Eight battery blocks, 16 kg together, stand in a row in this tray, which slides on a steel floor. Blocks are 90 mm wide and may come 1 mm wider. They stand on a flat liner 0.5 mm thick and 88 mm wide.

Measure from the tray's underside and from the front face of the row's space. That space is 571 mm long between two end plates, which are spot welded inside the tray. The front plate's flanges reach 12 mm forward. A fuse holder on the rear plate ends 13.7 mm behind the space and must never touch the wall that stops the tray.

The bay's mouth is 95 mm wide; leave 1 mm a side. A lid's skirts come down to 80.5 mm above the underside, in line with the tray's walls.

The tray may hit the stop wall at 0.5 m/s with 18 kg in all. 16,000 a year, indoors.

Nothing here needs a hole, so the tray can be one constant section: a channel 93 mm wide and 80 mm high in 0.8 mm DC01 steel. At 16,000 a year it is roll formed from coil and cut to length, with no blank to punch or fold.

The inside is 91.4 mm wide and takes a block of 91 mm. The liner lifts the blocks off the bends: at its top the inside is already 91.3 mm wide. The walls stop 0.5 mm below the lid's skirts.

Length is 12 + 571 + 16 = 599 mm. The 16 mm behind the row puts the tray's end 2.3 mm beyond the fuse holder, so the steel channel meets the stop wall first. The impact carries about 2.3 J.

The tray is powder coated after the end plates are welded in, which also covers the cut edges.

The model, in OpenSCAD:

```openscad
// Tray. Its underside lies on z = 0 and y runs back from the middle of its length; the front face of the row's space is at y = -287.5.

$fn = 96;

BLOCK_L = 70;
BLOCKS = 8;
TRAY_T = 0.8;
TRAY_W = 93;
TRAY_H = 80;
END_RIM = 12;
TRAY_TAIL = 16; // the tray runs on behind the fuse holder, so that it meets the stop wall first
FOAM_GAP = 5.5;
PACK_L = BLOCKS * BLOCK_L + 2 * FOAM_GAP; // between the end plates
TRAY_L = END_RIM + PACK_L + TRAY_TAIL;

// rectangle that stands on the x axis, with its two lower corners rounded
module section(w, h, r) {
    hull() {
        for (side = [-1, 1])
            translate([side * (w / 2 - r), r])
                circle(r = r);
        translate([-w / 2, r])
            square([w, h - r]);
    }
}

// the bends have an inner radius of TRAY_T
module inside() {
    translate([0, TRAY_T])
        section(TRAY_W - 2 * TRAY_T, TRAY_H, TRAY_T);
}

rotate([90, 0, 0])
    linear_extrude(height = TRAY_L, center = true)
        difference() {
            section(TRAY_W, TRAY_H, 2 * TRAY_T);
            inside();
        }
```
